A folding drone arm is locked straight by one part that the crew works by gloved hand, with no tools and nothing to lose. Stations are from the fold axis, outward along the arm.

- The two hinge halves together form a 1:20 cone, 40.2 mm across at +20 mm and widening inward to 42.85 mm at the hub's face, -33 mm.
- The outer half carries an M40 × 1.5 male thread from 23 to 29.5 mm.
- Unlocked, the part must clear everything inside +21.5 mm, which the side of the inner half and its O-ring reach when the arm is folded by 90°, and stay on the arm, a 32 mm tube.
- Locked, no play is allowed: lift of 100 N acts 430 mm out.
- An O-ring at -24 mm must be covered.
- Rain, grit, -15 to 50 °C; 3,000 a year.

No play across a joint of two pieces points to a taper: a ring drawn along the cone closes on both halves at once. The thread draws it home and, after about four turns, lets it slide back along the tube.

It is turned from 6061-T6 tube, with cone and thread cut in one chucking so that they share an axis. It runs from -29 to 29.5 mm, which covers the O-ring and stops 4 mm short of the hub. Slid back by 52 mm, its mouth stands at +23 mm, clear of the hinge.

The outside is 48 mm, a good size for a gloved hand, and narrows toward the thread. A wet glove would slip on a smooth cylinder, so it has a straight knurl, 0.4 mm deep with grooves 1.6 mm apart, from the mouth's bevel to 10 mm. The grooves run along the arm, as the sleeve must be turned hard but slides freely. They are cut, not rolled, so that the ring stays round and the outside doesn't swell; the bevel lets the cutting wheel run in. At the fold axis the wall is 3.4 mm. If the sleeve alone carried the 43 N m there, it would see 9 MPa. Under the knurl these become 3 mm and 10 MPa.

CAD program (FreeCAD, mm):

```python
"""Lock sleeve."""

import FreeCAD as App
import Part
from FreeCAD import Vector

THREAD_D = 40
THREAD_X = (23, 29.5)
BARREL_D = 40.2
BARREL_END = 20
TAPER = 1 / 20
BARREL_R = BARREL_D / 2
SLEEVE_D = 48
SLEEVE_MOUTH = -29
SLEEVE_GRIP = (SLEEVE_MOUTH, 10)  # a straight knurl, cut from the mouth's bevel outward along the arm
KNURL_GROOVES, KNURL_DEPTH = 94, 0.4  # 1.6 mm apart


def on_cone(x):
    """The fold joint's (radius, station) at x."""
    return BARREL_R + (BARREL_END - x) * TAPER / 2, x


C = 0.5
SLEEVE_OUT = [(SLEEVE_D / 2 - 1, SLEEVE_MOUTH), (SLEEVE_D / 2, SLEEVE_MOUTH + 2.5), (SLEEVE_D / 2, 12), (21.8, THREAD_X[1] - C), (21.8 - C, THREAD_X[1])]
SLEEVE_IN = [(on_cone(SLEEVE_MOUTH)[0] + C, SLEEVE_MOUTH), on_cone(SLEEVE_MOUTH + 1.5), on_cone(THREAD_X[0]), (THREAD_D / 2, THREAD_X[0]), (THREAD_D / 2, THREAD_X[1])]


def polygon(points):
    return Part.Face(Part.makePolygon(points + points[:1]))


profile = polygon([Vector(x, r, 0) for r, x in SLEEVE_OUT + SLEEVE_IN[::-1]])
sleeve = profile.revolve(Vector(0, 0, 0), Vector(1, 0, 0), 360)

# the knurl's 90° grooves
root = SLEEVE_D / 2 - KNURL_DEPTH
groove = polygon([
    Vector(SLEEVE_GRIP[0], root, 0),
    Vector(SLEEVE_GRIP[0], root + 1.5 * KNURL_DEPTH, -1.5 * KNURL_DEPTH),
    Vector(SLEEVE_GRIP[0], root + 1.5 * KNURL_DEPTH, 1.5 * KNURL_DEPTH),
]).extrude(Vector(SLEEVE_GRIP[1] - SLEEVE_GRIP[0], 0, 0))
grooves = [groove.rotated(Vector(0, 0, 0), Vector(1, 0, 0), (i + 0.5) * 360 / KNURL_GROOVES) for i in range(KNURL_GROOVES)]

result = sleeve.cut(grooves)
Part.show(result)
```
